Two of these carry the nose of a 200 g push-along toy over floors and mat edges, so 200,000 are needed a year. Each turns between two cheeks of the base, 4.2 mm apart, in seats 2.6 mm high that end 4.0 mm either side of the roller's middle plane; the seats' axis lies 7.5 mm above the floor, and the roof 15.4 mm above it. The seats are open behind: the stubs come up through slots in the base's underside, 2.7 mm behind their place, and slide forward, and a separate keeper then shuts them in. It runs without grease, and a child may pull it forward with 67 N.

Acetal runs dry against the base's plastic, and moulding the roller and its stubs in one piece saves a pin. The axis height sets the diameter at 15 mm.

The stubs are 2.4 mm thick, 0.2 mm under their seats, and 7.6 mm over the ends, which leaves 0.2 mm of play at each end. Under the 67 N pull each stub carries 33.5 N about 1.1 mm from its root: 37 N·mm on 1.36 mm³ is 27 MPa, well below acetal's yield of about 65 MPa.

The tread is 3.2 mm wide with rounded edges. Between rim and hub the web thins to 1.4 mm, which saves plastic. The rim, 2.4 mm deep and 3.2 mm wide, sets after the web and may still sink a little, which does its running no harm. The stubs' ends take any side thrust, at a small radius: they meet the ends of their seats before the hub, 0.2 mm proud of the tread, can touch the cheeks. Both faces are alike, so the mould parts in the middle and the roller fits either way round.

CAD program (CadQuery, mm):

```python
"""Roller, drawn with its axis along z and its middle plane on z = 0; in the toy the axis lies level."""

import cadquery as cq

lead = 0.3  # lead-in chamfers
roller_d = 15
roller_width = 3.2
roller_web = 1.4
stub_d = 2.4
stub_span = 7.6

r, half, stub, tip = roller_d / 2, roller_width / 2, stub_d / 2, stub_span / 2
rim_round = half - 0.1
side = [
    (0, tip), (stub - lead, tip), (stub, tip - lead), (stub, half + 0.2), (2, half + 0.2), (2.4, roller_web / 2),
    (r - 2.8, roller_web / 2), (r - 2.4, half), (r - rim_round, half),
]
roller = (
    cq.Workplane("XZ")
    .polyline(side)
    .tangentArcPoint((r, half - rim_round), relative=False)
    .lineTo(r, rim_round - half)
    .tangentArcPoint((r - rim_round, -half), relative=False)
    .polyline([(x, -z) for x, z in reversed(side[:-1])], includeCurrent=True)
    .close()
    .revolve(360, (0, 0), (0, 1))
)

result = roller
```
